Two of these guide a steel beam on upright rods inside a robot's coupling, and also act as an end stop.

- Rod: 11.95 mm, stainless, dry.
- Beam: 9.53 mm thick, with a reamed 18 mm hole for each bush.
- A crossbar slides on the same rods above the beam. At one end of the stroke its underside is 93.8 mm above the beam's top. Both then move 40 mm toward each other, and there they must meet a firm stop.
- The crossbar's underside has a 14 mm hole round each rod.
- If the drive motor runs into the stop, it presses with at most 1,650 N on the two bushes together.
- Yearly need: 40.

Closing by 80 mm leaves 13.8 mm between beam and crossbar, so a collar of exactly that height makes the bush the stop as well. No separate stop has to be fitted or set.

The collar is 22 mm across. Round the crossbar's 14 mm hole it bears on 226 mm², but on the beam, round the 18 mm hole, on only 126 mm². There half of 1,650 N gives 6.6 N/mm², which is still light for acetal. The same plastic slides dry on stainless steel.

Below the collar, a 9 mm long shank of 18.08 mm presses into the 18 mm hole and stays inside the beam's thickness. Its end tapers to 17 mm to start the press. The bore is 12.2 mm, which leaves room on the rod for the squeeze of the fit. Bore and outside are turned in one chucking, so they run true to each other.

CAD program (CadQuery, mm):

```python
"""Beam bush. Its collar is the crossbar's lower stop."""

import cadquery as cq

T48 = 4.76
T95 = 9.53
DECK_TOP = 315
DECK_Z = DECK_TOP - T48
BEAM_Z = 190
PIN_TRAVEL = 40
BAR_T = 15.875
BAR_Z = DECK_Z - 1 - BAR_T
ROD_D = 12
BEAM_BUSH_D = 18


def turned(*points):
    """Revolves the profile of (diameter, z) points about z."""
    return (
        cq.Workplane("XZ")
        .polyline([(d / 2, z) for d, z in points])
        .close()
        .revolve(360, (0, 0, 0), (0, 1, 0))
    )


BEAM_COLLAR = BAR_Z - 2 * PIN_TRAVEL - BEAM_Z - T95
BEAM_BUSH, BEAM_BORE = [(BEAM_BUSH_D - 1, -9), (BEAM_BUSH_D + 0.08, -8.5), (BEAM_BUSH_D + 0.08, 0), (22, 0), (22, BEAM_COLLAR)], ROD_D + 0.2

bush = turned((BEAM_BORE, BEAM_BUSH[0][1]), *BEAM_BUSH, (BEAM_BORE, BEAM_COLLAR))

result = bush
```
